An operator sets the height of a plasma outlet by turning an upright M12 × 1 screw, with a lead of 1 mm, either by hand with the hood's lid off or, with the lid on, by a long 5 mm hexagon key through a 7 mm hole above the screw's axis. This part sits on top of the screw, on a 20 mm collar, above which stands a 10 mm shank, 20 mm long, with a flat 1 mm deep from 2 mm above the collar to its end; the lid's underside is 45 mm above the collar. The screw carries 160 N, height must be readable in steps of 0.05 mm, with a scale on the machine for the whole millimetres, the air holds a trace of ozone, and 60 are needed a year.

Turning the screw under load takes about 160 × (5.7 × 0.20 + 8 × 0.15) = 370 N mm, at a friction of 0.15 in thread and collar; the thread's 60° flanks raise its share to 0.17, and the lead adds 0.03. On a 48 mm knob that is 370 / 24 = 15 N at the rim, easy for fingers. I turn it from 6061 and anodise it.

The knob is 28 mm high and leaves 17 mm under the lid. Its lower half is a neck of 22 mm diameter, where an M4 set screw, 7 mm above the collar, bears on the shank's flat. The neck's wall is 6 mm thick, so a 6 mm set screw doesn't stick out.

The shank fills the lower 20 mm. Above it, a 5.1 mm hexagon socket on the axis takes the key straight down through the lid's hole.

Twenty ticks are cut in the top face. One turn is 1 mm, so each tick is 0.05 mm of height, and they stand about 6 mm apart, far enough to read. With all of them alike and nothing fixed beside them, the machine's scale gives the whole millimetres and steps can be counted, but no height can be read to 0.05 mm. So one tick is the zero, cut inward to a radius of 12 mm: it is 9.5 mm long, the others 5 mm.

The zero needs a fixed pointer, which I ask of the designer of the bridge that the screw hangs in: 1 mm off the rim, level with the top face, 28 mm above the collar, and within 30 mm of the screw's axis, clear of a cable that passes there. The flat sets the knob's angle on the screw, but the thread can bring the zero to any side at a whole millimetre, so the pointer must clamp at any angle round the screw. It is set to the zero with the outlet gauged at a whole millimetre. Each tick from the zero anticlockwise to the pointer then adds 0.05 mm to the scale's whole millimetres.

CAD program (CadQuery, mm):

```python
"""Height knob. One tick is 0.05 mm of the outlet's height."""

import math

import cadquery as cq

HEX_KEY = 5
KNOB_D = 48
KNOB_H = 28
KNOB_NECK = 14
KNOB_BORE = 10
KNOB_SHANK = 20
KNOB_TICKS, TICK_RADII, TICK_W, TICK_DEEP = 20, (17, 21), 1, 0.4
ZERO_RADII = (12.5, 21)  # the zero is the longest tick; its round end reaches in to 12

r = KNOB_D / 2
knob = (
    cq.Workplane("XZ")
    .polyline([(0, 0), (11, 0), (11, KNOB_NECK), (r - 1, KNOB_NECK), (r, KNOB_NECK + 1), (r, KNOB_H - 1), (r - 1, KNOB_H), (0, KNOB_H)])
    .close()
    .revolve(360, (0, 0, 0), (0, 1, 0))
)

bore = cq.Workplane("XY").circle(KNOB_BORE / 2).extrude(KNOB_SHANK + 0.5)
bore_end = cq.Workplane("XY").circle((KNOB_BORE - 0.3) / 2).extrude(KNOB_SHANK + 1)
key = cq.Workplane("XY").polygon(6, (HEX_KEY + 0.1) / math.cos(math.pi / 6)).extrude(KNOB_H)
cross_hole = cq.Workplane("YZ", origin=(0, 0, KNOB_NECK / 2)).circle(4 / 2).extrude(12)
ticks = (
    cq.Workplane("XY", origin=(0, 0, KNOB_H))
    .polarArray(sum(TICK_RADII) / 2, 180 / KNOB_TICKS, 360, KNOB_TICKS)
    .slot2D(TICK_RADII[1] - TICK_RADII[0] + TICK_W, TICK_W)
    .extrude(-TICK_DEEP)
)
zero = (
    cq.Workplane("XY", origin=(0, 0, KNOB_H))
    .polarArray(sum(ZERO_RADII) / 2, 180 / KNOB_TICKS, 360, 1)
    .slot2D(ZERO_RADII[1] - ZERO_RADII[0] + TICK_W, TICK_W)
    .extrude(-TICK_DEEP)
)

result = knob.cut(bore).cut(bore_end).cut(key).cut(cross_hole).cut(zero).cut(ticks)
```
